- When a 12 kV fuse blows, its striker must work a trip lever outside the fuse's sealing plug. This part carries the blow through the plug.
- Distances run forward from the face of the fuse's cap, which is live.
- Striker: up to 10 mm across, 80 N. It may travel 3 mm before it meets the part.
- Plug core: a 12 mm bore from 1 to 62, then a well 17 mm across up to 84.
- Plug wall: from 84 to 88, with a 12.5 mm hole. It is earthed territory from here on.
- Trip lever: its tip rests at 101 and must be pushed 18 mm. The travel has to end there, and the part must not fall out when the plug is drawn.
- The bore must stay closed to air between live cap and outside, at 75 kV impulse.
- 1,800 a year.

The pin touches a live fuse at one end and an earthed lever at the other, so it must insulate as well as push. It is turned from G10 laminate rod, which is stiff and takes the blow: 80 N on its thinnest section, 71 mm², is 1.1 MPa.

- **Length:** 98 mm, from 3 mm off the fuse's cap to the lever's tip at 101.
- **Diameter:** 11.8 mm slides in the 12 mm bore, and its end covers a 10 mm striker completely.
- **Collar:** 16 mm across and 4 mm thick, in the core's well. It rests on the well's floor at 62 and meets the plug's wall after exactly 18 mm. It also keeps the pin captive both ways.
- **Seal:** a groove, 9.5 mm across and 2 mm wide, takes an O-ring of 1.5 mm cord. The bore squeezes it to 1.25 mm, or 17%, which closes the air path along the pin. The ring stays in the bore over the whole stroke.
- **Centre hole:** in the striker's end, to steady the slender rod in the lathe.

CAD program (build123d, mm):

```python
"""Trip pin. z runs back toward the fuse, whose cap has its face at z = 42: the brief's distances are 42 - z."""

import math
from build123d import *

SLIP = 0.2
TANK_FRONT = 170
FUSE_START = 42
PLUG_Y = 124
STRIKER_BORE = 12
TRIP_COLLAR = (16, 4)
PIN_GROOVE = (9.5, 24, 26)
ROCKER_Y = 108
ROCKER_TIP = 3
STRIKE = 18


def outline(*points):
    """A face through (u, v) or (u, v, corner radius)."""
    if sum(a[0] * b[1] - a[1] * b[0] for a, b in zip(points, points[1:] + points[:1])) < 0:
        points = points[::-1]
    corners = []
    for before, here, after in zip(points[-1:] + points[:-1], points, points[1:] + points[:1]):
        corner, radius = Vector(*here[:2]), here[2] if len(here) > 2 else 0
        if not radius:
            corners.append([corner])
            continue
        back, on = (Vector(*before[:2]) - corner).normalized(), (Vector(*after[:2]) - corner).normalized()
        half = math.radians(back.get_angle(on)) / 2
        leg, rise = radius / math.tan(half), radius / math.sin(half) - radius
        corners.append([corner + back * leg, corner + (back + on).normalized() * rise, corner + on * leg])
    edges = []
    for here, after in zip(corners, corners[1:] + corners[:1]):
        if len(here) > 1:
            edges.append(Edge.make_three_point_arc(*here))
        if (after[0] - here[-1]).length > 1e-6:
            edges.append(Edge.make_line(here[-1], after[0]))
    return Face(Wire(edges))


def profile(*points):
    """Half a section in radius and z, to be revolved about z."""
    return Plane.XZ * outline(*points)


def steps(start, *lands, bore=0):
    """The profile of a stepped shaft: each land is a diameter and the z at which it ends."""
    points, z = [(bore / 2, start)], start
    for d, end in lands:
        points += [(d / 2, z), (d / 2, end)]
        z = end
    return profile(*points, (bore / 2, z))


PLUG_FACE, PLUG_WALL = PLUG_Y - TANK_FRONT, 4
PLUG_PIVOT = ROCKER_Y - TANK_FRONT
PLUG_FLOOR, SEAL_TIP = PLUG_FACE + PLUG_WALL, FUSE_START - 1

d, collar, end, (groove, near, far) = STRIKER_BORE - SLIP, PLUG_FLOOR + STRIKE, SEAL_TIP - 2, PIN_GROOVE
with BuildPart() as pin:
    revolve(steps(PLUG_PIVOT + ROCKER_TIP, (d, collar), (TRIP_COLLAR[0], collar + TRIP_COLLAR[1]), (d, near), (groove, far), (d, end)))
    revolve(profile((0, end), (1.45, end), (0, end - 2.5)), mode=Mode.SUBTRACT)  # centre hole

result = pin.part
```
